- Houses the oil-filled bearing of a mooring swivel. Heights are measured down from the pivot above it.
- Top: bolts to a yoke's face at 30 mm. The yoke has a 48 mm sealed spigot, 9 mm long, and four M6 threads on a 60 mm circle at 45° to the pivot.
- Inside: thrust bearing 30 x 47 x 11, from 60 to 71 mm, with a 44 mm nut on top of it. Below the bearing, a 30 mm shaft runs in a bronze bush, 35 mm outside and 36 mm long, pressed in here. The shaft's O-ring lies at 111 mm and needs a 30.5 mm bore.
- The turning eye's shoulder is at 117 mm.
- Side access at 50 mm for the nut's set screw, for filling and for an M10 x 1 pressure compensator.
- It swings between cheeks 74 mm apart. Stop bars strike it at 85 mm with 6.7 kN.
- Pull 4.5 kN; sea water; ten a year.

The bearing seat, the bush seat and the seal bore must share one axis, so all three are bored in one chucking from 316 bar. The outside is 72 mm, 1 mm clear of each cheek.

The upper bore is 48 mm wide and 41 mm deep. It takes the spigot, the nut and the bearing, whose 47 mm washer stays free at its rim; the bush alone guides the shaft. Below the 35 mm bush seat the bore narrows to 30.5 mm for the seal. The case ends at 116 mm, 1 mm above the turning shoulder.

Four 6.6 mm holes run the full 86 mm, so long screws clamp the case from below. They leave 2.7 mm of wall on either side at the upper bore. The stops strike lower down and between the holes, where the wall round the bush is 18.5 mm.

Two opposite M10 x 1 ports at 50 mm do three jobs: reaching the set screw, filling and bleeding. One then takes a plug, the other the compensator.

CAD program (CadQuery, mm):

```python
"""Swivel case. The nut's set screw is tightened through an oil port. The case is then filled and bled through the two, and the compensator
keeps the oil at the sea's pressure: the rings hold no pressure, and the sea doesn't lift the shaft off its bearing."""

import cadquery as cq

SWIVEL_D = 72
CASE_TOP = -30
CASE_L = 86
CASE_BORE = 48
CASE_DEPTH = 41
CASE_SCREWS = (60 / 2, 45, 360, 4)  # set wet in polysulphide, which fills their holes and keeps the sea from the threads
SHAFT_D = 30
SHAFT_BUSH = (35, 36)
BEARING_Z, SEAL_GAP = CASE_TOP - CASE_DEPTH, 0.5  # the shaft touches only bush and O-ring
NUT_H = 18
OIL_PORT = (10, 1)
THRUST_BALL_BEARING_H = 11  # height
CLEAR = {3: 3.4, 4: 4.5, 5: 5.5, 6: 6.6, 8: 9, 10: 11, 12: 13, 16: 17}
CHAMFER = 0.8

NUT_Z, SET_SCREW_H = BEARING_Z + THRUST_BALL_BEARING_H, NUT_H / 2 + 1

bottom = CASE_TOP - CASE_L
bush_end = BEARING_Z - SHAFT_BUSH[1]
case_r, bore_r, bush_r, shaft_r = SWIVEL_D / 2, CASE_BORE / 2, SHAFT_BUSH[0] / 2, (SHAFT_D + SEAL_GAP) / 2

part = (
    cq.Workplane("XZ")
    .polyline(
        [
            (shaft_r + CHAMFER, bottom),
            (case_r - CHAMFER, bottom),
            (case_r, bottom + CHAMFER),
            (case_r, CASE_TOP),
            (bore_r + CHAMFER, CASE_TOP),
            (bore_r, CASE_TOP - CHAMFER),
            (bore_r, BEARING_Z),
            (bush_r, BEARING_Z),
            (bush_r, bush_end),
            (shaft_r, bush_end),
            (shaft_r, bottom + CHAMFER),
        ]
    )
    .close()
    .revolve(360, (0, 0, 0), (0, 1, 0))
)

oil_ports = (
    cq.Workplane("YZ", origin=(0, 0, NUT_Z + SET_SCREW_H))
    .circle(OIL_PORT[0] / 2)
    .extrude(SWIVEL_D, both=True)
)
part = part.cut(oil_ports)

# the screw holes are drilled from both ends
part = (
    part.faces(">Z")
    .workplane(origin=(0, 0, 0))
    .polarArray(*CASE_SCREWS)
    .hole(CLEAR[6], CASE_L / 2)
    .faces("<Z")
    .workplane(origin=(0, 0, 0))
    .polarArray(*CASE_SCREWS)
    .hole(CLEAR[6], CASE_L / 2, clean=False)
)

result = part
```
